Design the front crossbar of a T-shaped floor base for a palletizing robot. It spreads the front floor anchors so that the arm can reach out sideways.

Measure from the bar's middle, at floor level:

- The leg of the T, 850 mm wide and 140 mm high, butts centrally against the rear face and is welded to it. Both tops must be flush.
- An anchor block 72 mm wide and 64 mm high is welded to the front face at 708.5 mm to each side. Its floor anchor stands 66 mm in front of that face.
- Each end is closed by a frame welded inside it and a 3 mm cap. Over the caps the base is 1505 mm long.
- A pallet stands 172 mm behind the middle line.
- Each anchor may pull with 1.2 kN vertically.
- Welders need access to the inside.

The hall is dry. Production is 120 a year.

The anchor load is small, but it acts 283 mm outside the leg of the T. An open channel gives depth for little mass and leaves the underside free for welding the end frames.

I laser-cut 3 mm S235 and bend two sides down, which makes a bar 280 mm wide, 140 mm high and 1499 mm long. The two 3 mm caps bring it to 1505 mm. Half the width is 140 mm, so the pallet keeps 32 mm of clearance.

At the leg's edge, 1.2 kN × 0.283 m = 340 N m. The channel's section modulus is about 32,000 mm³, which gives 11 MPa. A closed tube would be stiffer in twist, but it would hide the inside welds. The bent sheet alone is too weak in twist: the anchor pulls 206 mm in front of the middle line, which makes 1.2 kN × 0.206 m = 247 N m, and nothing inside it ties the front side to the leg. With a torsion constant of about 5,000 mm⁴ that gives 148 MPa of shear, against a yield of 136 MPa, and about 10° of twist between leg and anchor. So I put a 3 mm cross plate inside at 423.5 mm to each side, in line with the leg's 3 mm sides. Each is 274 mm wide and 137 mm high, has its upper corners rounded to 4 mm to clear the bends, and is welded to the top and both sides from below. The plates hold the front side at the leg, so that it takes the twist as a beam instead: with the end frame tying it to the rear side, it carries 1.2 kN × 346 / 280 = 1.48 kN, and 1.48 kN × 0.285 m = 423 N m on its own 9,800 mm³ gives 43 MPa. Even the pull of both anchors, 2 × 1.2 kN × 0.346 m = 830 N m about the rear face, would bend one such plate with only 88 MPa. The bar has no holes, since everything on it is welded.

The model, in CadQuery:

```python
"""Crossbar."""

import cadquery as cq

BASE_SPAN = 1505
BASE_H = 140
DECK_W = 850
CROSSBAR_W = 280
BASE_T = 3

length = BASE_SPAN - 2 * BASE_T
inner_w = CROSSBAR_W - 2 * BASE_T
inner_h = BASE_H - BASE_T

inside = (
    cq.Workplane("XY")
    .box(inner_w, length, inner_h, centered=(True, True, False))
    .edges("|Y and >Z")
    .fillet(BASE_T)
)
bar = (
    cq.Workplane("XY")
    .box(CROSSBAR_W, length, BASE_H, centered=(True, True, False))
    .edges("|Y and >Z")
    .fillet(2 * BASE_T)
    .cut(inside)
)

# Cross plates, welded in line with the leg's sides, hold the front side against twist
plate = (
    cq.Workplane("XY")
    .box(inner_w, BASE_T, inner_h, centered=(True, True, False))
    .edges("|Y and >Z")
    .fillet(BASE_T + 1)
)
for side in (-1, 1):
    bar = bar.union(plate.translate((0, side * (DECK_W - BASE_T) / 2, 0)))

result = bar
```
